This piece carries a wafer grinder's upright 75 kg spindle on its feed slide, 120 a year, and must hold it stiffly in water mist while 300 N push up at the wheel, 100 mm off the axis. With that axis and the wheel's face (z = 0, up) as datum, the slide's flat face lies 195 mm behind, with M10 threads 162 mm to each side at z 180, 310 and 440. The 170 mm spindle passes down through the holder; its 234 mm flange, at z 200 to 222, stands on three 22 mm feet down to z 188 on a 202 mm circle, the first toward the slide, each with an M8 bolt; hoses leave the spindle's front at z 262, 328 and 403, and a guard with a 262 mm flange hangs at z 160 from three M5 screws on a 244 mm circle.

Strength is easy here: at rest the spindle's weight gives 740 N × 0.195 m = 144 N m, or over the 260 mm between outer bolt rows 280 N a bolt; grinding lifts against it. Stiffness and damping decide, so I cast a cup in GJL-300 that runs into a 360 mm wide flange. At 120 a year a sand pattern pays.

The walls are 20 mm thick round a 244 mm room, 5 mm clear of the spindle's flange. The floor runs from z 160 to 185, with a milled pad up to 188 for the feet and a 176 mm hole that leaves the spindle 3 mm all round to tilt.

The rim slopes from z 460 at the axis to 380 in front, where the wall has less to carry. A 70 mm notch, open upward from z 235, lets the hoses out. Two M10 threads on top take eye bolts; paint keeps rust off.

CAD program (CadQuery, mm):

```python
"""Spindle holder."""

import cadquery as cq

SPOT = 3
SLIDE_W = 360
SLIDE_Y = 195
HOLDER_D, HOLDER_BORE, HOLDER_FLOOR, HOLDER_RIM, HOLDER_BACK = 284, 244, (160, 188), (380, 460), 25
HOLDER_NOTCH = (70, 235)  # for the spindle's hoses: width, floor
SPINDLE_D = 170
SPINDLE_FLANGE = 234

# A cup with a slanted rim on a flange
flange, floor = SLIDE_Y - HOLDER_BACK - SPOT, HOLDER_FLOOR[1] - SPOT
r, bore_r, half_w, corner = HOLDER_D / 2, HOLDER_BORE / 2, SLIDE_W / 2, 8

holder = (
    cq.Workplane("XY", origin=(0, 0, HOLDER_FLOOR[0]))
    .moveTo(-r, 0)
    .threePointArc((0, -r), (r, 0))
    .lineTo(r, flange - corner)
    .tangentArcPoint((r + corner, flange), relative=False)
    .lineTo(half_w, flange)
    .lineTo(half_w, SLIDE_Y)
    .lineTo(-half_w, SLIDE_Y)
    .lineTo(-half_w, flange)
    .lineTo(-r - corner, flange)
    .tangentArcPoint((-r, flange - corner), relative=False)
    .close()
    .extrude(HOLDER_RIM[1] - HOLDER_FLOOR[0])
)

slant = (
    cq.Workplane("YZ")
    .polyline([(-r, HOLDER_RIM[0]), (0, HOLDER_RIM[1]), (-r, HOLDER_RIM[1])])
    .close()
    .extrude(r, both=True)
)

notch = (
    cq.Workplane("XY")
    .box(HOLDER_NOTCH[0], r, HOLDER_RIM[1] - HOLDER_NOTCH[1], centered=(True, False, False))
    .edges("|Y and <Z")
    .fillet(25)
    .translate((0, -r, HOLDER_NOTCH[1]))
)

room = (
    cq.Workplane("XY", origin=(0, 0, floor))
    .moveTo(-bore_r, 0)
    .threePointArc((0, -bore_r), (bore_r, 0))
    .lineTo(bore_r, flange)
    .lineTo(-bore_r, flange)
    .close()
    .extrude(HOLDER_RIM[1] - floor)
    .edges("|Z and >Y")
    .fillet(20)
    .faces("<Z")
    .edges()
    .fillet(5)
)

# the tilt bushes stand on this pad
pad = cq.Workplane("XY", origin=(0, 0, floor)).circle((SPINDLE_FLANGE - 6) / 2).extrude(SPOT)

opening = (
    cq.Workplane("XY", origin=(0, 0, HOLDER_FLOOR[0]))
    .circle((SPINDLE_D + 6) / 2)
    .extrude(HOLDER_FLOOR[1] - HOLDER_FLOOR[0])
)

holder = holder.cut(slant).cut(notch).cut(room).union(pad).cut(opening)

# Clearance holes and counterbores for the M10 holder bolts
holder = (
    holder.copyWorkplane(cq.Workplane("XZ", origin=(0, flange, 0)))
    .pushPoints([(x, z) for x in (-162, 162) for z in (180, 310, 440)])
    .cboreHole(11, 18, SPOT)
)

# Tapped holes; blind ones are drilled two pitches deeper
# M8 for the spindle's tilt screws
holder = (
    holder.copyWorkplane(cq.Workplane("XY", origin=(0, 0, HOLDER_FLOOR[1])))
    .polarArray(202 / 2, 90, 360, 3)
    .cboreHole(6.8, 8, 18.5, 21)
)

# M5 for the wheel guard, from below
underside = cq.Plane(origin=(0, 0, HOLDER_FLOOR[0]), xDir=(1, 0, 0), normal=(0, 0, -1))
holder = (
    holder.copyWorkplane(cq.Workplane(underside))
    .polarArray(244 / 2, -30, 360, 3)
    .cboreHole(4.2, 5, 10.6, 12.2)
)

# M10 for eye bolts
holder = (
    holder.copyWorkplane(cq.Workplane("XY", origin=(0, 0, HOLDER_RIM[1])))
    .pushPoints([(x, SLIDE_Y - 20) for x in (-(HOLDER_BORE + 16) / 2, (HOLDER_BORE + 16) / 2)])
    .cboreHole(8.5, 10, 20, 23)
)

result = holder
```
